A floor scrubber lifts its brush deck and its squeegee with one linear actuator each. This block joins the actuator's draw pin to the lifted part, and lets it float. The same block must serve both places. The datum is the point where its two axes cross.

- Draw pin: 12 mm stainless steel, along the first axis. The block slides on it, 12 mm each way on the deck and 10 mm in all on the squeegee.
- On the deck, a spring of 32 mm outside diameter presses on each side along the pin. At the end of travel, a sleeve with a 20 mm end face and a 12.2 mm bore strikes the block.
- On the squeegee there are no springs: the draw pin's head, 18 mm across, pulls straight on the block.
- Lifted part: two lugs, 37 mm apart, with 12.3 mm bores on the second axis, square to the first. Shoulder screws 12 × 10 mm, with 10 mm of M10 thread, pivot in them.
- Pull: up to 3,000 N.
- Wet, and not greased in service; 1,000 a year.

The block has to slide on a wet stainless pin without grease and hold two threads, so I choose brass C360. A piece sawn from flat bar, drilled and tapped in a jig, is enough: every face can stay flat.

It measures 36 mm between the lugs, which leaves 0.5 mm at each side. A width of 32 mm gives the springs a full seat. At 20 mm thick, it keeps 5 mm of brass on either side of each M10 thread.

The bore is 12.2 mm, for a free slide. The M10 holes run in from both ends until they meet it. The screws' threads are 10 mm long and end 8 mm from the centre, so they stay 2 mm clear of the pin.

When the sleeve strikes at full pull, it presses on about 197 mm²: 3,000 / 197 = 15 MPa, which is light for brass. The pin's head on the squeegee has less to press on, about 138 mm² round the bore: 3,000 / 138 = 22 MPa, the higher of the two and still light.

The part in CadQuery (millimetres):

```python
"""Trunnion."""

import cadquery as cq

PIN_D = 12
TRUNNION = (36, 32, 20)
TRUNNION_BORE = PIN_D + 0.2

trunnion = (
    cq.Workplane("XY")
    .box(*TRUNNION)
    .faces(">Z")
    .workplane()
    .hole(TRUNNION_BORE)
    .faces(">X")
    .workplane(origin=(0, 0, 0))
    .hole(10)  # M10
)

result = trunnion
```
